Behind each of the two charging contacts on a battery cart's side, something must carry 50 A from the contact bar to the cable. The bar is copper, 20 mm wide and 6 mm thick, with a countersunk M6 hole in its middle; the two bars lie 38 mm apart, centre to centre. Behind the bar come a 15 mm insulating plate, whose hole can follow your part, and a 6 mm steel bracket with a wide opening. The cable ends in a 2 mm thick M6 lug with a spring washer, and must sit clear behind the steel. No joint may rely on clamping plastic, which creeps. Forty a year.

If the current and the clamping force both stay in copper, the plastic has nothing to do but insulate. So this is a solid copper rod, 16 mm in diameter, which the bar's screw pulls against the bar's back and which passes freely through the insulator.

It is 30 mm long: 15 mm of insulator and 6 mm of bracket leave 9 mm between the steel and the lug. Around the M6 hole there remain 173 mm² of copper, so 50 A means 0.3 A/mm² and no heat worth counting. At 16 mm it stays inside the 20 mm bar, and the two posts keep 22 mm between them.

The rod is sawn, faced and chamfered 0.5 mm, because flat ends make the contact. One 5 mm hole runs right through and is tapped M6 for 14 mm from each end.

CAD program (build123d, mm):

```python
"""Charging post. Screwed to the back of a bar, and free in the insulator: the current stays in copper, and no joint is clamped through plastic."""

from build123d import *

PITCH = {3: 0.5, 4: 0.7, 5: 0.8, 6: 1, 8: 1.25, 10: 1.5, 12: 1.75, 16: 2, 20: 2.5, 24: 3}
UP = (0, 0, 1)
DOWN = (0, 0, -1)
ADD, CUT, STANDING = Mode.ADD, Mode.SUBTRACT, (Align.CENTER, Align.CENTER, Align.MIN)
CENTRE = [(0, 0)]


def facing(spots, z, way):
    return [Plane((*p, z)[:3], z_dir=way) for p in spots]


def rods(d, length, spots=CENTRE, z=0, way=UP, mode=ADD):
    with Locations(*facing(spots, z, way)):
        Cylinder(d / 2, length, align=STANDING, mode=mode)


def holes(d, depth, spots=CENTRE, z=0, way=DOWN):
    rods(d, depth, spots, z, way, CUT)


def core(size):
    """The tap drill."""
    return round(size - PITCH[size], 1)


def lathe(*outline, mode=ADD):
    """Revolves (radius, z) or (radius, z, chamfer) corners about Z, into the open part."""
    with BuildSketch(Plane.XZ) as half:
        Polygon(*[p[:2] for p in outline], align=None)
        for p in outline:
            if len(p) == 3:
                chamfer(half.vertices().sort_by_distance((p[0], p[1], 0))[0], p[2])
    revolve(half.sketch, Axis.Z, mode=mode)


CHARGE_POST = (16, 30)
CHARGE_THREAD = 14

d, long = CHARGE_POST
with BuildPart() as part:
    lathe((0, 0), (d / 2, 0, 0.5), (d / 2, long, 0.5), (0, long))
    holes(core(6), long, way=UP)
    holes(6, CHARGE_THREAD, way=UP)
    holes(6, CHARGE_THREAD, z=long)

result = part.part
```
